A pump lever's head is 8.4 mm wide and holds a loose cross pin, 3 mm in diameter and 8 mm long, that must not work its way out sideways. Measure from the pin's axis, which lies 2.9 mm under the lever's flat back. The head runs from 4 mm below the pin to 3.5 mm above it; further down the lever is 14 mm wide. A hole for a 2.2 mm thread-forming screw is 16 mm below the pin, and two fins rise from the back 26.7 mm below it. A rod's eye, 2.6 mm wide in a 3.3 mm fork, stands 0.2 mm proud of the back at the pin. The user's hand may rest here. Design the piece that shuts the pin in; it carries almost no load.

Pressing the pin tight would strain the slim head, so it stays a slip fit and this plate blocks its ends. Two ears, 1.2 mm thick and 8.6 mm apart, reach 5.2 mm down the sides of the head, past the whole pin. They also stop the plate from turning, so one screw is enough.

The plate is 11 mm wide, 30 mm long and 3 mm thick, and ends 0.2 mm short of the fins. A pocket 0.8 mm deep gives the rod's eye room. The screw's head sinks into a counterbore, with 1.3 mm of plastic under it.

It is moulded in ABS and parted on its seating face: the core forms the ears, the cavity the outside with its 0.5 mm grip ridges. Edges are rounded by 0.6 mm for the hand.

The model, in CadQuery:

```python
"""Keeper. The pin's axis runs along y at x = 2.6, z = 41; x points out of the lever's back, z up the lever."""

import cadquery as cq

DRAFT, CORE_DRAFT = 1, 0.6
PLAY = 0.2
CLEAR_D = 2.4
HEAD_D = 4.6
BACK = 5.5
TOP = 44.5
NECK = 37
HEAD_W = 8.4
RIDGE_PITCH, RIDGE_H, RIDGE_W = 1.5, 0.5, 8.4
KEEPER_W, KEEPER_T, KEEPER_END, KEEPER_SCREW, KEEPER_SEAT = 11, 3, 14.5, 25, 1.3
FORK_W = 3.3


def make_ridges(start, end):
    """A strip of grip ridges on the line from start to end, in the XZ plane."""
    start, end = cq.Vector(*start), cq.Vector(*end)
    along = end - start
    count, out = round(along.Length / RIDGE_PITCH), cq.Vector(along.y, -along.x).normalized()
    teeth = [start + along * (k / (2 * count)) + out * (0.1 + RIDGE_H * (k % 2)) for k in range(2 * count + 1)]
    return (
        cq.Workplane("XZ")
        .polyline([*teeth, end - out * 0.5, start - out * 0.5])
        .close()
        .extrude(RIDGE_W / 2, both=True)
    )


face = BACK + KEEPER_T
outline = cq.Sketch().rect(KEEPER_W, TOP - KEEPER_END).vertices().fillet(1)
keeper = (
    cq.Workplane("YZ", origin=(BACK, 0, (TOP + KEEPER_END) / 2))
    .placeSketch(outline)
    .extrude(KEEPER_T, taper=DRAFT)
    .faces(">X")
    .edges()
    .fillet(0.6)
    .union(make_ridges((face, KEEPER_END + 1.2), (face, TOP - 1.2)))
)

# two ears straddle the lever's head: they shut the rod pin in, and keep the plate from turning
ear = (KEEPER_W - HEAD_W - PLAY) / 2
ears = (
    cq.Workplane("ZY", origin=(BACK, 0, (NECK + TOP) / 2 - 0.3))
    .pushPoints([(0, -(KEEPER_W - ear) / 2), (0, (KEEPER_W - ear) / 2)])
    .rect(TOP - NECK - 1.4, ear)
    .extrude(BACK - 0.3, taper=CORE_DRAFT)
)
keeper = keeper.union(ears)

# room for the rod's eye
eye = cq.Workplane("XY", origin=(BACK, 0, NECK)).box(1.6, FORK_W, TOP - NECK, centered=(True, True, False))
keeper = keeper.cut(eye)

result = (
    keeper.copyWorkplane(cq.Workplane("YZ", origin=(face + 1, 0, 0)))
    .pushPoints([(0, KEEPER_SCREW)])
    .cboreHole(CLEAR_D, HEAD_D, KEEPER_T + 1 - KEEPER_SEAT)
)
```
